This part encloses the timing gears of a vacuum pump and holds their oil. Sizes in mm; z = 0 is the joint with an iron headplate, x = y = 0 lies midway between the shafts, y is up.

- The headplate's flat face reaches radius 140 round both axes, at x ±51.
- Inside turn two 106 gears and, at x 51, z 36 to 38, a 150 splash disc. The shafts end at z 57.
- A cooling coil fills x ±102, y −86 to −76, z 12 to 62. Its ends leave downward at x ±40, z 57, as 16.7 stems. Their 22 square heads rest inside at y −108; pipe fittings are tightened on them below y −120.
- 1.25 L of PFPE oil, to 80 °C, is filled, drained and checked from outside.
- Vacuum inside, atmosphere outside.
- The end carries a nameplate.
- The pump is near its mass limit, so weight counts.
- 800 a year.

Atmosphere presses on the whole cover, and hardest on its flat end. That wall is 10 mm thick, and 8.5 where the nameplate is let in. Taken as a freely held strip 192 mm wide, it sees 0.75 × 0.1 × (192 / 8.5)² = 38 MPa, which cast A356 bears. Iron would weigh nearly three times as much. Sand casting forms the sump, bosses and hollow in one piece.

The sides, about 8 mm thick, lean inward from radius 122 to 102. Below them a square sump makes room for the coil. Its end wall is milled to stand 0.1 mm from the coil's square heads, so a spanner on the fittings can't twist the tube.

The joint has a groove 2.7 mm deep for 3.5 mm cord, a squeeze of 23%. Under vacuum the air itself closes it with 7 kN (69,700 mm² × 0.1 MPa); ten M8 screws hold it otherwise. There are two M24 fillers, a G1/4 drain and a seat for a 32 mm level glass.

CAD program (CadQuery, mm):

```python
"""Gear cover."""

import cadquery as cq
from math import cos, hypot, radians, sin, tan

CENTRES = 102
PITCH_R = CENTRES / 2
DRAFT = tan(radians(1))
EDGE_BREAK = 0.4  # on the castings' cut edges that a hand meets
M5 = (5, 0.8)
M24_FINE = (24, 1.5)
G1_4 = (13.16, 1.337)
ROOT_R = 5
BLEND_R = 3
PAD_STOCK = 2  # skimmed off the cast pads and bosses
RIM_R = 140
COVER_FLANGE_T, COVER_SEAT, COVER_SCREW_R, COVER_MOUTH_R, COVER_HOLE, COVER_SPOT = 15.5, 13.5, 130.5, 114, 9, 14
COVER_RING_R = 120
COVER_GROOVE_W = 4.8
COVER_GROOVE_DEPTH = 2.7
COVER_WALL, END_WALL, PORT_WALL = 8, 10, 12
GEAR_COVER_LENGTH, GEAR_COVER_R, GEAR_COVER_END_R = 88, 122, 102
BLISTER_HEIGHT, BLISTER_R, BLISTER_END, FILLER_BOSS_R = 98, 30, 67, 21
SUMP_HALF, SUMP_DEPTH = 89, 120
FILLER_GLAND_D, FILLER_GLAND, GEAR_FILLER_DEPTH = 29.5, 1.5, 28
PLUG_SPOT = 23
FILLER_SPOT = 33
NAMEPLATE_H = 58
NAMEPLATE_PINS = (147, 50.5)
NAMEPLATE_PIN = 2
NAMEPLATE_PIN_LENGTH = 4
NAMEPLATE_BAND = NAMEPLATE_H + 1
NAMEPLATE_SEAT = GEAR_COVER_LENGTH - 1.5
GEAR_WINDOW = (97, -53.5)
BEZEL_SCREWS = 32.5
WINDOW_D = 26
GLASS_D = 32
GLASS_T = 4
SMALL_GLAND = 1.9
BEZEL_THREAD = 11.5
REFLECTOR_H = 7
GEAR_WINDOW_WALL = 19
COIL_HEIGHT = -81
COIL_PORT, COIL_SPOT, COIL_GLAND_D, COIL_GLAND, COIL_GLAND_LEAD = 17, 28, 19.8, 2.7, 0.5
COIL_SLOT = 22.2
GEAR_COIL_ENDS = [(-40, 57), (40, 57)]
GEAR_COIL_SEAT = (37, 14)


def facing(point, normal, x_dir=None):
    """A place on a face, z along the outward normal."""
    return cq.Plane(point, x_dir, normal).location


def on_oval(radius, angle):
    """The point at that radius and angle from the nearer shaft."""
    side = 1 if cos(radians(angle)) > 0 else -1
    return side * PITCH_R + radius * cos(radians(angle)), radius * sin(radians(angle))


def square_of(pitch):
    return [cq.Location((x * pitch / 2, y * pitch / 2, 0)) for x in (-1, 1) for y in (-1, 1)]


GEAR_COVER_SCREWS = [(*on_oval(COVER_SCREW_R, 45 * k - 22.5), COVER_SEAT) for k in range(8)] + [(0, s * COVER_SCREW_R, COVER_SEAT) for s in (1, -1)]
GEAR_FILLERS = [facing((-PITCH_R, 137.5, 18), (0, 1, 0), (0, 0, 1)), facing((*on_oval(123, 135), 36), (-1, 1, 0), (0, 0, 1))]
GEAR_DRAIN = facing((22, -SUMP_DEPTH, 30), (0, -1, 0))
GEAR_WATER = [facing((x, -SUMP_DEPTH, z), (0, -1, 0), (0, 0, -1)) for x, z in GEAR_COIL_ENDS]
GEAR_COIL_STOP = GEAR_COIL_ENDS[0][1] + COIL_SLOT / 2
GEAR_COIL_SEATS = [(x, PORT_WALL - SUMP_DEPTH + GEAR_COIL_SEAT[1] / 2) for x, _ in GEAR_COIL_ENDS]
GEAR_WINDOW_PLACE = cq.Location((*GEAR_WINDOW, GEAR_COVER_LENGTH))
NAMEPLATE_HOLES = [cq.Location((x * NAMEPLATE_PINS[0], y * NAMEPLATE_PINS[1] / 2, NAMEPLATE_SEAT)) for x in (-1, 0, 1) for y in (-1, 1)]


def outline(points):
    """A closed sketch; a third number rounds that corner."""
    sketch = cq.Sketch().polygon([p[:2] for p in [*points, points[0]]])
    for p in points:
        if len(p) > 2:
            sketch = sketch.reset().vertices(cq.NearestToPointSelector((p[0], p[1], 0))).fillet(p[2]).reset()
    return sketch


def oval(points):
    """An (r, z) section carried round both shafts."""
    section = outline(points)
    body = cq.Workplane("YZ", origin=(-PITCH_R, 0, 0)).placeSketch(section).extrude(2 * PITCH_R)
    body = body.mirror("XZ", union=True)
    for side in (1, -1):
        end = cq.Workplane("YZ", origin=(side * PITCH_R, 0, 0)).placeSketch(section).revolve(180, (0, 0, 0), (0, -side, 0))
        body = body.union(end)
    return body


def above(body, z):
    """The part of a body over that height."""
    return body.intersect(cq.Workplane(origin=(0, 0, z)).rect(1000, 1000).extrude(200))


def on_rim(edge):
    x, y, _ = edge.positionAt(0.5).toTuple()
    return hypot(max(abs(x) - PITCH_R, 0), y) > RIM_R - 2


def blend(body, parts, radius):
    """A cast fillet where the parts of a body meet, rolled from the longest edge at which it can start."""
    old = cq.Compound.makeCompound([edge for part in parts for edge in part.edges().vals()])
    edges = [edge for edge in body.edges().vals() if cq.Vertex.makeVertex(*edge.positionAt(0.5).toTuple()).distance(old) > 0.001]
    for first in sorted(edges, key=lambda edge: edge.Length(), reverse=True):
        try:
            blended = body.val().fillet(radius, [first, *edges])
            if blended.isValid():
                return cq.Workplane(obj=blended).clean()
        except Exception:
            continue
    raise ValueError(f"no room for a blend of R{radius}")


def joined(body, part, radius):
    """Two castings in one, with a fillet between them."""
    return blend(body.union(part), (body, part), radius)


def block(x, y, z, radius):
    """A box between three pairs of limits, with all edges rounded."""
    body = cq.Workplane().box(x[1] - x[0], y[1] - y[0], z[1] - z[0], centered=False)
    return body.edges().fillet(radius).translate((x[0], y[0], z[0]))


def boss(radius, tail, height, edge, draft=3):
    """A drafted D-shaped boss under z = 0. Its tail runs along -x, toward the parting, and widens and rises that way."""
    sections = []
    for z, r in ((0, radius), (-height, radius + height * tan(radians(draft)))):
        x, y = r * cos(radians(88)), r * sin(radians(88))
        end = y + (tail + x) * tan(radians(2))
        section = cq.Workplane(origin=(0, 0, z)).moveTo(x, -y).threePointArc((r, 0), (x, y)).lineTo(-tail, end).lineTo(-tail, -end).close()
        sections.append(section.val())
    body = cq.Workplane(obj=cq.Solid.makeLoft(sections, True))
    return body.faces(">Z").edges("not <X").fillet(edge).rotate((0, 0, 0), (0, 1, 0), 1.5)


def cut_at(body, places, tool):
    return body.cut(cq.Compound.makeCompound([tool.moved(place) for place in places]))


def drilled(body, places, d, depth):
    return cut_at(body, places, cq.Workplane().circle(d / 2).extrude(-depth).val())


def spot_faced(body, places, d, height=12):
    return cut_at(body, places, cq.Workplane().circle(d / 2).extrude(height).val())


def tapped(body, places, thread, depth):
    """A blind thread; the core hole runs three pitches further."""
    d, pitch = thread
    body = drilled(body, places, d, depth)
    return drilled(body, places, round(d - pitch, 1), depth + 3 * pitch)


def lead_in(body, places, d, size):
    return cut_at(body, places, cq.Solid.makeCone(d / 2, d / 2 + size, size, cq.Vector(0, 0, -size)))


def window_seat(body, place, wall):
    """Recesses for glass and O-ring, and the bezel's four threads. The reflector backs the O-ring against the vacuum."""
    for d, depth in ((WINDOW_D - 4, wall), (WINDOW_D, GLASS_T + REFLECTOR_H + 0.2), (GLASS_D + 0.5, GLASS_T + SMALL_GLAND)):
        body = drilled(body, [place], d, depth)
    return tapped(body, [place * p for p in square_of(BEZEL_SCREWS)], M5, BEZEL_THREAD)


def cover_joint(body, screws):
    """O-ring groove, screw holes and their counterbores."""
    r0, r1 = COVER_RING_R - COVER_GROOVE_W / 2, COVER_RING_R + COVER_GROOVE_W / 2
    body = body.cut(oval([(r0, 0), (r1, 0), (r1, COVER_GROOVE_DEPTH), (r0, COVER_GROOVE_DEPTH)]))
    seats = [cq.Location(p) for p in screws]
    body = drilled(body, seats, COVER_HOLE, COVER_SEAT)
    return spot_faced(body, seats, COVER_SPOT)


def water_ports(body, places):
    """Each O-ring goes into its gland from outside, over a lead-in, after the coil is in."""
    body = spot_faced(body, places, COIL_SPOT)
    body = drilled(body, places, COIL_PORT, PORT_WALL)
    body = drilled(body, places, COIL_GLAND_D, COIL_GLAND)
    return lead_in(body, places, COIL_GLAND_D, COIL_GLAND_LEAD)


def blister(wall=0):
    """The swelling under the top filler."""
    r, end = BLISTER_R - wall, BLISTER_END - wall
    dome = cq.Workplane("XZ").placeSketch(outline([(0, -30), (r + 3, -30), (r, end, r - 1), (0, end)])).revolve(360, (0, 0, 0), (0, 1, 0))
    return dome.rotate((0, 0, 0), (0, 0, 1), -90).translate((-PITCH_R, BLISTER_HEIGHT, 0))


def gear_cover_flange():
    """The rim, which swells into a lug for the top filler."""
    x, _, z = GEAR_FILLERS[0].toTuple()[0]
    top, reach = z + FILLER_BOSS_R, PITCH_R + RIM_R + 1
    side = [(FILLER_BOSS_R + 2, COVER_FLANGE_T, ROOT_R), (FILLER_BOSS_R - 2, top, FILLER_BOSS_R - 1)]
    lug = [(-reach, 0), (reach, 0), (reach, COVER_FLANGE_T), *[(x + s * u, v, r) for s in (1, -1) for u, v, r in side[::s]], (-reach, COVER_FLANGE_T)]
    flange = (
        cq.Workplane()
        .box(2 * reach, 2 * reach, COVER_FLANGE_T, centered=(True, True, False))
        .union(cq.Workplane("XZ", origin=(0, reach, 0)).placeSketch(outline(lug)).extrude(reach - BLISTER_HEIGHT))
        .intersect(oval([(0, 0), (RIM_R, 0), (RIM_R - 2 * top * DRAFT, 2 * top), (0, 2 * top)]))
    )
    return flange.edges().filter(lambda edge: edge.positionAt(0.5).z > 1 and on_rim(edge)).fillet(2.5)


def gear_cover_outside():
    lean, start = (GEAR_COVER_R - GEAR_COVER_END_R) / (GEAR_COVER_LENGTH - COVER_FLANGE_T), COVER_FLANGE_T / 2
    half, depth, end = SUMP_HALF + 1.5, SUMP_DEPTH + 3, GEAR_COVER_LENGTH
    sump = [(-half, -70), (-half, -depth, 12), (half, -depth, 12), (half, -70)]
    body = oval([(0, -40), (GEAR_COVER_R + (40 + COVER_FLANGE_T) * lean, -40), (GEAR_COVER_END_R, end), (0, end)])
    body = above(joined(body, blister(), 5), start)
    pad = boss(FILLER_BOSS_R, 40, 18, 3, draft=12).val().moved(GEAR_FILLERS[1] * cq.Location((0, 0, PAD_STOCK)))
    body = joined(body, above(cq.Workplane(obj=pad), start), 3)
    body = joined(body, cq.Workplane(origin=(0, 0, start)).placeSketch(outline(sump)).extrude(end - start, taper=1), 4)
    return joined(body, gear_cover_flange(), 3)


def gear_cover_room():
    """The oil space."""
    end, floor, half = GEAR_COVER_LENGTH - END_WALL, PORT_WALL + PAD_STOCK - SUMP_DEPTH, SUMP_HALF - COVER_WALL
    room = oval([(0, 0), (COVER_MOUTH_R, 0), (COVER_MOUTH_R - 0.5, COVER_FLANGE_T), (GEAR_COVER_END_R - 6, end, ROOT_R), (0, end)])
    # the wall is thicker behind the window
    wall = block((-26, 70), (-70, 24), (-GEAR_WINDOW_WALL, 10), ROOT_R - 1).translate((*GEAR_WINDOW, GEAR_COVER_LENGTH))
    room = blend(room.cut(wall), (room, wall), BLEND_R)
    room = room.union(block((-half, half), (floor, COIL_HEIGHT), (COVER_WALL, GEAR_COIL_STOP - PAD_STOCK), ROOT_R))
    swelling = above(blister(COVER_WALL + 2), COVER_SEAT).edges("<Z").fillet(BLEND_R)
    return room.union(swelling)


cover = gear_cover_outside().cut(gear_cover_room())
cover = cover_joint(cover, GEAR_COVER_SCREWS)
cover = spot_faced(cover, GEAR_FILLERS, FILLER_SPOT)
cover = drilled(cover, GEAR_FILLERS, FILLER_GLAND_D, FILLER_GLAND)
cover = drilled(cover, GEAR_FILLERS, M24_FINE[0], GEAR_FILLER_DEPTH)
cover = window_seat(cover, GEAR_WINDOW_PLACE, GEAR_WINDOW_WALL + 1)
cover = cover.cut(
    cq.Workplane(origin=(0, 0, NAMEPLATE_SEAT)).box(2 * (PITCH_R + RIM_R), NAMEPLATE_BAND, COVER_WALL, centered=(True, True, False))
)
rims = [edge for face in cover.faces(">Z").vals() for edge in face.outerWire().Edges()]
cover = cover.newObject(rims).chamfer(EDGE_BREAK)
cover = cover.faces(cq.NearestToPointSelector((0, 0, NAMEPLATE_SEAT))).edges("%CIRCLE").chamfer(EDGE_BREAK)
cover = drilled(cover, NAMEPLATE_HOLES, NAMEPLATE_PIN, NAMEPLATE_PIN_LENGTH)
cover = water_ports(cover, GEAR_WATER)
# seats for the coil ends, whose square heads lie against the end wall and can't turn
cover = cover.cut(cq.Workplane().pushPoints(GEAR_COIL_SEATS).slot2D(*GEAR_COIL_SEAT).extrude(GEAR_COIL_STOP))
cover = spot_faced(cover, [GEAR_DRAIN], PLUG_SPOT)
cover = drilled(cover, [GEAR_DRAIN], G1_4[0], PORT_WALL)

result = cover
```
